The gear unit on a cart's driven axle is kept from turning by an arm, clamped between two rubber buffers. This part anchors them to the frame.

All distances are along the cart from the buffer bolt's axis:
- Two frame channels offer flat undersides at one level. One covers 60 to 120 toward the axle, the other 280 to 340 away from it.
- The upper buffer, 60 in diameter, bears on this part from below.
- An M12 bolt of class 8.8 comes up through the buffers and reaches 17.5 past that bearing face. It is tightened to 80 N m against a tube inside the buffers.
- The arm pushes or pulls with 2.5 kN at each start.

One per cart, 60 a year.

A flat bar across both channels does the job: 460 long, so that it lies under the full width of each flange and can be welded there. It is laser-cut from S235 plate, 80 wide, which leaves 10 mm beyond the buffer on each side.

Thickness comes from the bolt. At 80 N m it pulls with about 33 kN, and mild steel is softer than the bolt, so I want clearly more than one diameter of thread. A 20 mm plate takes all 17.5 mm that the bolt offers.

Bending is then small: 2.5 kN at 60 and 280 from the supports gives 124 N m, or 27 MPa across the hole. The hole is drilled and tapped after welding, so heat can't pull it off its place.

The model, in build123d:

```python
"""Torque bracket."""

from build123d import *

WHEELBASE = 1800
DRIVE_Y = WHEELBASE / 2
CROSS_FLANGE = 60
CROSS_YS = (-1000, -600, -200, 200, 600, 1000)  # backs of the cross members
ARM_REACH = 420
BUFFER_BOLT = 12  # class 8.8, tightened to 80 N m against the tube
BRACKET_W, BRACKET_T = 80, 20
BRACKET_FROM, BRACKET_TO = CROSS_YS[3] - CROSS_FLANGE, CROSS_YS[4]
ARM_Y = DRIVE_Y - ARM_REACH

with BuildPart() as bracket:
    with BuildSketch():
        with Locations((0, (BRACKET_FROM + BRACKET_TO) / 2 - ARM_Y)):
            Rectangle(BRACKET_W, BRACKET_TO - BRACKET_FROM)
    extrude(amount=BRACKET_T)
    Hole(BUFFER_BOLT / 2)  # M12

result = bracket.part
```
